Twelve one-tooth packs form the stator ring of a servo motor, and this 0.5 mm layer ends each pack. It must hold to its own pack, whose last layer offers two pegs 1.22 mm across and 0.25 mm high on the tooth's middle line, 24 and 32 mm from the shaft axis, yet let go of the next pack made on top of it. The ring is shrunk into a 76 mm bore with at least 0.1 mm of excess; the rotor inside is 40 mm across and needs 0.4 mm of clearance. The coil lies between 21.4 and 33.3 mm from the axis. An end insulator has a 1.4 mm peg at 35.2 mm, and a 2 mm key pin reaches 1 mm into the back of the pack. Neighbouring packs must line up as the ring closes. Yearly need: 720,000.

A stroke of the pack's own progressive die makes this layer from 0.5 mm M400-50A, so its outline matches the rest. The two interlock places are pierced right through at 1.2 mm. They grip the pegs below, but there are no pegs on top, and the next pack comes away.

The tooth is 6.6 mm wide with parallel flanks, so that turns lie straight. Its shoe widens to 8.6 mm to gather flux and stop the coil. The yoke is 4.75 mm deep behind the tooth and 3.6 mm at the joints. It carries half the tooth's flux each way and needs 3.3 mm. The back groove for the key pin, 2.1 mm wide and 1.15 mm deep, lies on the tooth's middle line, where the flux divides.

The sides close at 30 degrees. One has a round rib of 0.8 mm radius, the other a groove of 0.85 mm, at 36 mm from the axis, so that the segments find each other. The outer radius is 38.05 mm for the shrink fit, the bore 40.8 mm, and a 1.5 mm hole takes the insulator's peg.

The model, in CadQuery:

```python
"""Stator end lamination."""

import math
import cadquery as cq

SIDE = 80
HALF = SIDE / 2
STATOR_D = 76
SLOTS = 12
LAMINATION_T = 0.5
SLOT_ANGLE = 360 / SLOTS
WEDGE = math.tan(math.radians(SLOT_ANGLE / 2))
SHRINK_FIT = 0.1  # the welded ring's least excess; a frame at 110 C takes 0.078 of it, and its K6 bore 0.004 at most
STATOR_BORE, TOOTH_W, SHOE_W, SHOE_TIP_Y, SHOE_Y, YOKE_Y = 40.8, 6.6, 8.6, 20.7, 21.4, 33.3
JOINT_R, JOINT_RIB, JOINT_PLAY = 36, 0.8, 0.05
BACK_GROOVE = (2.1, 1.15)
INTERLOCK_D = 1.2
STATOR_INTERLOCKS = ((0, 24), (0, 32))  # on the tooth's middle line, where no flux passes between them
PEG_Y = 35.2
PEG_D = 1.5


def polar(radius, degrees):
    return radius * math.cos(math.radians(degrees)), radius * math.sin(math.radians(degrees))


def stator_sheet():
    radius = (STATOR_D + SHRINK_FIT) / 2
    right = [(SHOE_W / 2, STATOR_BORE / 3), (SHOE_W / 2, SHOE_TIP_Y), (TOOTH_W / 2, SHOE_Y), (TOOTH_W / 2, YOKE_Y), (YOKE_Y * WEDGE, YOKE_Y), (HALF * WEDGE, HALF)]
    left = [(-x, y) for x, y in reversed(right)]
    tooth = cq.Workplane("XY").polyline(right + left).close().extrude(LAMINATION_T)
    rib = cq.Workplane("XY").pushPoints([polar(JOINT_R, 90 + SLOT_ANGLE / 2)]).circle(JOINT_RIB).extrude(LAMINATION_T)
    notch = cq.Workplane("XY").pushPoints([polar(JOINT_R, 90 - SLOT_ANGLE / 2)]).circle(JOINT_RIB + JOINT_PLAY).extrude(LAMINATION_T)
    groove = cq.Workplane("XY").center(0, radius).rect(BACK_GROOVE[0], 2 * BACK_GROOVE[1]).extrude(LAMINATION_T)
    peg_hole = cq.Workplane("XY").center(0, PEG_Y).circle(PEG_D / 2).extrude(LAMINATION_T)
    return (
        cq.Workplane("XY")
        .circle(radius)
        .circle(STATOR_BORE / 2)
        .extrude(LAMINATION_T)
        .intersect(tooth)
        .union(rib)
        .cut(notch)
        .cut(groove)
        .edges("|Z")
        .fillet(LAMINATION_T / 2)
        .cut(peg_hole)
    )


interlocks = cq.Workplane("XY").pushPoints(STATOR_INTERLOCKS).circle(INTERLOCK_D / 2).extrude(LAMINATION_T)

result = stator_sheet().cut(interlocks)
```
